Seal for the lid over a servo motor's encoder, to keep dust out (IP50) in indoor machines with some oil about.

It lies in a recess in the housing's end face: 53 mm square, 4.2 mm corner radii, 0.8 mm deep. The lid screws down until metal meets metal round the recess, so the seal is closed to exactly that depth. Inside, both parts open into a room 49.8 mm square with 2.5 mm corners, which must stay free for leads except at the screws.

Four M3 screws pass through it at (±18, 22.5) and (±22.5, -18) from the centre. Bosses 6.4 mm wide in the lid surround them and run to the nearest wall.

The lid comes off for service, and the seal should be easy to lay in by hand. Needed: 6,000 a year.

A flat seal with a constant section can be cut from sheet with a steel-rule die, which costs little at this volume. NBR resists oil and is soft enough for a lightly screwed lid.

The sheet is 1 mm thick. In a 0.8 mm recess that is a squeeze of 20 %, set by the metal stop and not by how hard the screws are pulled.

The outline is 52.8 mm square, 0.1 mm clear of the recess on each side, so it drops in without buckling. The opening matches the 49.8 mm room, leaving a band 1.5 mm wide. That is narrow, but the recess keeps it from being pushed outward.

At each screw the band widens into a 6.4 mm tongue under the lid's boss, with a 3.2 mm hole. The tongues seal round the screws and hold the limp ring in position while the lid goes on.

The model, in build123d:

```python
"""Cover gasket."""

from build123d import *

ROOM_SIDE = 49.8
ROOM_R = 2.5
COVER_SCREWS = [(-18, 22.5), (18, 22.5), (-22.5, -18), (22.5, -18)]
COVER_BOSS_D = 6.4
GASKET_SIDE, GASKET_R, GASKET_T, GASKET_HOLE_D = 52.8, 4.1, 1, 3.2


def cover_bosses(d, mode=Mode.ADD):
    """Adds to the sketch a boss from the nearest wall to each cover screw."""
    for x, y in COVER_SCREWS:
        with Locations(Pos(x, y) * Rot(0, 0, 90 if y > 0 else 180 * (x < 0)) * Pos(d / 2, 0)):
            SlotCenterToCenter(d, d, mode=mode)


with BuildPart() as gasket:
    with BuildSketch():
        RectangleRounded(GASKET_SIDE, GASKET_SIDE, GASKET_R)
        RectangleRounded(ROOM_SIDE, ROOM_SIDE, ROOM_R, mode=Mode.SUBTRACT)
        cover_bosses(COVER_BOSS_D)
        RectangleRounded(GASKET_SIDE, GASKET_SIDE, GASKET_R, mode=Mode.INTERSECT)
        with Locations(*COVER_SCREWS):
            Circle(GASKET_HOLE_D / 2, mode=Mode.SUBTRACT)
    extrude(amount=GASKET_T)

result = gasket.part
```
